- Carries two gripping jaws and their servo inside a robot's domed head.
- Datum: the dome's centre, z up; the jaws swing in the plane x = 0. Millimetres.
- Floor: four bosses, tops at z −33, at x ±11, y ±28, for 2.2 screws.
- Jaws: 6 thick, on 3 mm pins at y ±20, z 22; 13 between a pin's head and its clip. They open 45° each.
- Pinion: 6 thick, 25 across, at y −8, z −6.9, on the servo's shaft. Its screw is driven from +x.
- Servo, from −x: case 22.8 high × 12.2, centred at y −8, z −12.2; ears against x −11, holes 28 apart.
- Room: radius 42.4, but 40.8 at the rim (z −1.4 to 2.6), and x ±36.3 between the two bosses for the dome's screws.
- Link screws: two in the floor, at x 10.1, y −19 and x −10.1, y 19; a 2 mm hex key must reach them from above.
- Load: up to 35 N on a pin with the servo stalled.
- 5 a year, indoors.

Pins, pinion and servo must keep their distances, so one piece holds them all. It has posts, a foot and a deep slot, and only five are needed, which suits a filament print in PETG. It stands on its foot, with support under the servo's posts.

Two 3 mm cheeks stand 6.6 mm apart and leave each jaw 0.3 mm a side. Across them it measures 12.6 mm, so the pins' clips have 0.4 mm of play. The pin bores are 3.3 mm and stay free even if they print small. Half of 35 N on 3 × 3 mm of cheek is 2 MPa.

The servo's case passes through a window in one cheek, and its ears lie on two posts that reach out to x −11. A 6 mm hole in the other cheek lets a driver reach the pinion's screw. The 3 mm foot spreads to the four bosses. Slots lighten both cheeks.

CAD program (CadQuery, mm):

```python
"""Jaw frame. Two cheeks on a foot, about the dome's centre; one cheek carries the micro servo"""

import math
import cadquery as cq

TUBE_R = 44
FLOOR = 3
HEAD_H = 40
TAP22_PILOT = 1.9
TAP22_CLEAR = 2.5
MODULE = 1.25
JAW_TEETH = 32
PINION_TEETH = 18
PIVOT_Y = MODULE * JAW_TEETH / 2
PIVOT_Z = 22
PIN_BORE = 3.3  # free on the pin even when printed 0.2 small
MESH_ANGLE = 6 * 360 / JAW_TEETH  # the pinion lies six teeth below the line of the pins
MESH_R = MODULE * (JAW_TEETH + PINION_TEETH) / 2
PINION_Y = -PIVOT_Y + MESH_R * math.cos(math.radians(MESH_ANGLE))
PINION_Z = PIVOT_Z - MESH_R * math.sin(math.radians(MESH_ANGLE))
CHEEK_X, CHEEK_T = 3.3, 3
FRAME_FEET = [(x, y) for x in (-11, 11) for y in (-28, 28)]
FRAME_BOSS_H, FRAME_BASE = 4, 3
FRAME_Z = -HEAD_H + FLOOR + FRAME_BOSS_H
MICRO_L, MICRO_W, MICRO_OFFSET, MICRO_HOLES = 22.8, 12.2, 5.3, 28  # micro servo case
MICRO_EAR = 11
MICRO_SCREWS = [(PINION_Y, PINION_Z - MICRO_OFFSET + side * MICRO_HOLES / 2) for side in (1, -1)]

outer, top = CHEEK_X + CHEEK_T, FRAME_Z + FRAME_BASE
pivots = [(-PIVOT_Y, PIVOT_Z), (PIVOT_Y, PIVOT_Z)]
cheeks = (
    cq.Workplane("YZ")
    .polyline([(-17, FRAME_Z), (17, FRAME_Z), (17, 0), (PIVOT_Y + 4, PIVOT_Z - 3), (PIVOT_Y, PIVOT_Z + 5), (-PIVOT_Y, PIVOT_Z + 5),
               (-PIVOT_Y - 4, PIVOT_Z - 3), (-17, 0)])
    .close()
    .extrude(outer, both=True)
    .pushPoints(pivots)
    .circle(5.5)
    .extrude(outer, both=True)
    .pushPoints(pivots)
    .circle(PIN_BORE / 2)
    .pushPoints([(8, -8)])
    .slot2D(32, 9, 90)
    .pushPoints([(0, 17)])
    .slot2D(24, 9)
    .extrude(outer, both=True, combine="cut")
)
gap = (
    cq.Workplane("XY")
    .box(2 * CHEEK_X, 2 * TUBE_R, 2 * TUBE_R, centered=(True, True, False))
    .translate((0, 0, top))
)

foot_x, foot_y = FRAME_FEET[-1]
foot = (
    cq.Workplane("XY", origin=(0, 0, FRAME_Z))
    .rect(2 * outer, 2 * foot_y)
    .extrude(FRAME_BASE)
    .pushPoints([(0, -foot_y), (0, foot_y)])
    .slot2D(2 * foot_x + 7, 7)
    .extrude(FRAME_BASE)
    .pushPoints(FRAME_FEET)
    .circle(TAP22_CLEAR / 2)
    .extrude(FRAME_BASE, combine="cut")
)

ears = (
    cq.Workplane("YZ", origin=(-outer, 0, 0))
    .pushPoints(MICRO_SCREWS)
    .rect(8, 4.8)
    .extrude(outer - MICRO_EAR)
)
servo = (
    cq.Workplane("YZ")
    .pushPoints([(PINION_Y, PINION_Z - MICRO_OFFSET)])
    .rect(MICRO_W + 0.4, MICRO_L + 0.4)
    .pushPoints(MICRO_SCREWS)
    .circle(TAP22_PILOT / 2)
    .extrude(-MICRO_EAR)
)
pinion_bore = cq.Workplane("YZ").pushPoints([(PINION_Y, PINION_Z)]).circle(3).extrude(outer)

result = cheeks.cut(gap).union(foot).union(ears).cut(servo).cut(pinion_bore)
```
